At both ends of a robot's upper arm, a tube must be joined to a joint housing, so 100 of these are needed a year. The housing's face is the datum: it is 116 mm in diameter, with a recess 88 mm wide and 3 deep, twelve M4 threads on a 102 mm circle and a hole for a 3 mm dowel on that circle, midway between two of them. The tube, 90 mm outside and bored to 82.5 for 26 mm, ends 9 mm above this face and has four countersunk M4 holes 7 mm from its end, at 30, 120, 210 and 300 degrees from the dowel, anticlockwise as seen from the tube. The joint bends up to 150 N m, and a wire bundle passes through the middle.

The housing's screws lie outside the tube, so I make a flange with a spigot: the screws stay in reach from outside while the tube sits over the middle.

The flange is 116 mm wide and 9 thick. A pilot of 87.9 x 2.5 mm centres it in the housing, and a reamed hole for the dowel sets its angle. Twelve screws share 150 N m with at most 4 x 150 / (12 x 0.102) = 490 N each. Their 7 mm heads clear the tube by 2.5 mm.

The spigot is 82.44 mm in diameter and 25 long, which leaves 0.06 mm on diameter, a gap of 0.03 mm all round, for adhesive. Four M4 threads across it hold the tube while that cures and back it up after. With a 70 mm bore for the wires, the section through these threads sees about 6 MPa.

Every main surface is round, so it is turned from 6061-T6, then drilled.

The model, in build123d:

```python
"""Tube flange. z = 0 is the housing's face, and the dowel lies on +x.

Of LARGE, only neck_d, pilot, pcd, screws, m and flange_t shape it. SMALL and the sizes for motor, brake, encoders, boards and cable plate belong to other parts of the joint.
"""

import math
from types import SimpleNamespace as Sizes
from build123d import *

PILOT_PLAY = 0.1
BOND = 0.06
EDGE = 0.5  # lead-in chamfer
DRILL_TIP = Sizes(carbide=0.18, steel=0.3)  # length of a 140 and a 118 degree point, in diameters
PITCH = {2: 0.4, 2.5: 0.45, 3: 0.5, 4: 0.7, 5: 0.8, 6: 1, 8: 1.25, 10: 1, 12: 1, 20: 1.5}
CLEARANCE = {2: 2.4, 2.5: 2.9, 3: 3.4, 4: 4.5, 5: 5.5, 6: 6.6, 8: 9}
DOWEL = Sizes(d=3, length=8, sunk=3.5)
PILOT_HEIGHT = 2.5
MOTOR_POCKET = Sizes(ledge=1.2, cut=1.6, air=2)  # milled so far under the stator; below that the cast wall stands clear of the winding
PLATE_SEAT = Sizes(step=1, under=0.5)  # the rear plate's register is so much wider than the stator, and deeper than its spigot
CAP_RIM = 4
CAP_SKIN = 1.5
BRAKE_HUB = Sizes(under=1, length=5, float=1)  # it starts under the back plate, and floats clear of the shaft's shoulder
EAR_T = 3.5
STUD_ANGLES = (45, 180, 315)
READER_T = 1
BOARD_GAP = 3
BOARD_T = 1.6
READ_GAP = 0.4
CHIP_T = 0.5
RING_SEAT = Sizes(stub=4, press=0.02, hub=3.5, boss=1)  # lengths on which the motor's and the output's encoder ring are centred
TONGUE = Sizes(width=3.5, height=7, tie=4, angle=sum(STUD_ANGLES[:2]) / 2)  # on the cable plate
LARGE = Sizes(
    name="Large", od=118, cross=73, length=136, neck_d=116, blend=4, ring_t=3, ring_bore=98,
    bore=111, mouth=112.6, land=109, chamber=31, cup_d=92, cup_end=80, posts=(75, 195, 285), post_r=50.5, post_z=98.5, post_m=4, cap_r=53.2,  # casting
    pilot=88, flange_t=6, pcd=102, screws=12, m=4, screw=35, keep_screw=16,  # output
    size=25, pitch_d=63.5, brim_t=3, ring_gear_d=85, ring_gear_t=10, web=40, web_t=9, gear_pcd=77, gear_screw=30,  # gear
    roller_od=110, roller_split=90, roller_bore=68, roller_w=19,  # crossed roller bearing
    stator=85, stack=13, stack_z=56, overhang=5.5, air_d=63, rotor_bore=51, rim=2.2, pocket_d=82, motor_nm=1.4,  # motor
    journal=30, bearing_od=42, bearing_w=7, hub_d=50, seal_od=37, seal_w=4, wave=(41.6, 35, 0.6, 2), preload=200,  # shaft bearings
    shaft_bore=22, shaft_d=28, flat=13, clip=(26.6, 1.5), nose=25, v_ring=(4, 6), tube_od=21, tube_bore=17, steady=(20, 27, 4),  # shaft and cable tube
    brake_d=72, brake_z=81.5, brake_h=14.5, brake_pcd=64, brake_m=3, brake_screw=16, brake_nm=2,
    motor_track=(44, 56), output_track=38, board_d=92, board_bore=20, stud_r=41.5, spacer=10, tongue=7.5,  # encoders and board
    rated=67, peak=150, amps=7.6, plug="JST VH", power_wire="AWG18 PTFE", neck_aside=16, reader_lead=161, leads=dict(motor=88, brake=56, encoders=36, eye=40),
    grams=dict(stack=164, windings=168, rotor=120, ring_gear=185, flexspline=165, cam=160, outer=450, inner=350, coil=250, armature=45, disc=35, ball_ring=9, track=14, reader=13, seal=3, steady=6),
)
SMALL = Sizes(
    name="Small", od=80, cross=51, length=98, neck_d=79, blend=2.5, ring_t=2.5, ring_bore=61,
    bore=73, mouth=74.6, land=71, chamber=11, cup_d=57, cup_end=55, posts=(90, 180, 270), post_r=32, post_z=69, post_m=3, cap_r=34.2,  # casting
    pilot=54, flange_t=5, pcd=64, screws=8, m=3, screw=25, keep_screw=12,  # output
    size=14, pitch_d=35.6, brim_t=2, ring_gear_d=50, ring_gear_t=6, web=27.5, web_t=6, gear_pcd=44, gear_screw=20,  # gear
    roller_od=70, roller_split=55, roller_bore=37, roller_w=13,  # crossed roller bearing
    stator=50, stack=8, stack_z=39, overhang=4, air_d=35, rotor_bore=26, rim=1.6, pocket_d=47.6, motor_nm=0.25,  # motor
    journal=17, bearing_od=26, bearing_w=5, hub_d=33, seal_od=23, seal_w=3, wave=(25.6, 21.4, 0.3, 1.4), preload=70,  # shaft bearings
    shaft_bore=12, shaft_d=16, flat=7.4, clip=(15.2, 1), nose=14, v_ring=(3, 4.5), tube_od=11, tube_bore=8, steady=(10, 15, 4),  # shaft and cable tube
    brake_d=42, brake_z=56, brake_h=12, brake_pcd=36.5, brake_m=2, brake_screw=12, brake_nm=0.4,
    motor_track=(27, 37), output_track=24, board_d=57, board_bore=11, stud_r=24.5, spacer=6, tongue=3.5,  # encoders and board
    rated=7.8, peak=28, amps=1.7, plug="JST XH", power_wire="AWG22 PTFE", neck_aside=14, reader_lead=146, leads=dict(motor=62, brake=51, encoders=34, eye=25),
    grams=dict(stack=40, windings=43, rotor=22, ring_gear=42, flexspline=48, cam=28, outer=140, inner=115, coil=62, armature=12, disc=9, ball_ring=3, track=6, reader=5, seal=1, steady=2),
)
for size in (LARGE, SMALL):
    size.end = size.length - size.ring_t  # the housing's cap end
    size.cap_seat = size.end - CAP_RIM
    size.roller_z = size.flange_t + size.brim_t
    size.gear_z = size.web - size.ring_gear_t
    size.floor = size.web + size.web_t
    size.gear_head = size.floor - 1 - size.gear_screw
    size.hub_top = size.stack_z - MOTOR_POCKET.cut
    size.front_z = size.stack_z - 1 - size.bearing_w
    size.rear_z = size.stack_z + size.stack + 1.5
    size.plate_z = size.stack_z + size.stack + size.overhang + 1
    size.brake_head = size.plate_z + 0.5 + size.brake_screw
    size.plate_seat = size.stator + PLATE_SEAT.step
    size.disc_z = size.brake_z - BRAKE_HUB.under
    size.journal_end = size.disc_z - BRAKE_HUB.float
    size.reader_z = size.post_z + EAR_T
    size.track_z = size.reader_z - CHIP_T - READ_GAP
    size.reader_top = size.reader_z + READER_T
    size.board_z = size.reader_top + BOARD_GAP
    size.tube_end = size.board_z - 1
    size.lock_z = size.track_z + RING_SEAT.boss
    size.steady_z = size.lock_z - RING_SEAT.hub - size.steady[2]
    size.shaft_end = size.steady_z - 0.5
    size.stub_z = size.shaft_end - RING_SEAT.stub
    size.cable_plate_z = size.board_z + BOARD_T + size.spacer
    size.spread = STUD_ANGLES[1] - TONGUE.angle
    size.wire_top = size.length - CAP_SKIN - 3.5
UPPER_TUBE = Sizes(d=90, wall=4, flange_t=9, ties=(166, 282), tie_loop=8)
TUBE_SPIGOT = Sizes(d=82.5, length=25, bore=70, screw_z=7, angles=(30, 120, 210, 300))


def polar(radius, angle):
    return radius * math.cos(math.radians(angle)), radius * math.sin(math.radians(angle))


def around(radius, angles):
    return [polar(radius, angle) for angle in angles]


def bolt_circle(pcd, count):
    """Evenly spaced points, the first half a step from +x."""
    return around(pcd / 2, [(k + 0.5) * 360 / count for k in range(count)])


def outline(section):
    """A turned section's corners (diameter, z, chamfer) as points (radius, z)."""
    spots, points = [Vector(c[0] / 2, c[1]) for c in section], []
    for k, (corner, spot) in enumerate(zip(section, spots)):
        if len(corner) > 2:
            points += [spot + (other - spot).normalized() * corner[2] for other in (spots[k - 1], spots[(k + 1) % len(spots)])]
        else:
            points.append(spot)
    return [(p.X, p.Y) for p in points]


def turned(section, plane=Plane.XZ):
    with BuildSketch(plane) as sketch:
        Polygon(*outline(section), align=None)
    return sketch.sketch


def holes(points, z, way, d, depth, thread=0, sink=0, cbore=None, ream=False, on=Plane.XY, tip=DRILL_TIP.carbide):
    """Like holes that start at height z over a plane and run up (1) or down (-1). With thread, d is the thread's size and thread its depth."""
    mouths = [Plane(on.from_local_coords((x, y, z)), z_dir=on.z_dir * -way) for x, y in points]
    return Sizes(mouths=mouths, d=d, drill=round(d - PITCH[d], 2) if thread else d, depth=depth, thread=thread, sink=sink, cbore=cbore, ream=ream, tip=tip)


def tapped(points, z, way, m, thread, **more):
    return holes(points, z, way, m, thread + 2 * PITCH[m], thread, **more)


def radial(angle):
    """The plane that looks outward at this angle about z; its y runs along z."""
    return Plane((0, 0, 0), x_dir=polar(1, angle + 90), z_dir=polar(1, angle))


def drill(sets):
    """Cuts sets of holes in the part that is being built."""
    tools = []
    for h in sets:
        wall = [(h.d, -h.thread), (h.drill, -h.thread)] if h.thread else []
        if h.cbore:
            mouth = [(h.cbore[0], 0), (h.cbore[0], -h.cbore[1]), (h.d, -h.cbore[1])]
        else:
            mouth = [(h.sink, 0), (h.d, (h.d - h.sink) / 2)] if h.sink else [(h.d, 0)]
        section = [(0, 0), *mouth, *wall, (h.drill, -h.depth), (0, -h.depth - h.tip * h.drill)]
        tool = revolve(turned(section), Axis.Z, mode=Mode.PRIVATE)
        tools += [mouth * tool.solid() for mouth in h.mouths]
    if tools:
        add(tools, mode=Mode.SUBTRACT)


def dowel_hole(j):
    return holes([(j.pcd / 2, 0)], 0, 1, DOWEL.d, j.flange_t + 1.5, ream=True, sink=DOWEL.d + 0.6)


def spigot_holes(spigot, z, bore, angles=None):
    return [tapped([(0, z + spigot.screw_z)], spigot.d / 2, -1, 4, min((spigot.d - bore) / 2 + 2, 8.5), on=radial(a)) for a in angles or spigot.angles]


def tube_flange_section():
    pilot, spigot, t = LARGE.pilot - PILOT_PLAY, TUBE_SPIGOT.d - BOND, UPPER_TUBE.flange_t
    top = t + TUBE_SPIGOT.length
    return [(TUBE_SPIGOT.bore, -PILOT_HEIGHT, 1), (pilot, -PILOT_HEIGHT, EDGE), (pilot, 0), (LARGE.neck_d, 0), (LARGE.neck_d, t), (spigot, t), (spigot, top, 1), (TUBE_SPIGOT.bore, top, 1)]


def tube_flange_holes():
    return [holes(bolt_circle(LARGE.pcd, LARGE.screws), 0, 1, CLEARANCE[LARGE.m], UPPER_TUBE.flange_t + 0.5), dowel_hole(LARGE)]


section = tube_flange_section()
sets = tube_flange_holes() + spigot_holes(TUBE_SPIGOT, UPPER_TUBE.flange_t, TUBE_SPIGOT.bore)

with BuildPart() as part:
    revolve(turned(section), Axis.Z)
    drill(sets)

result = part.part
```
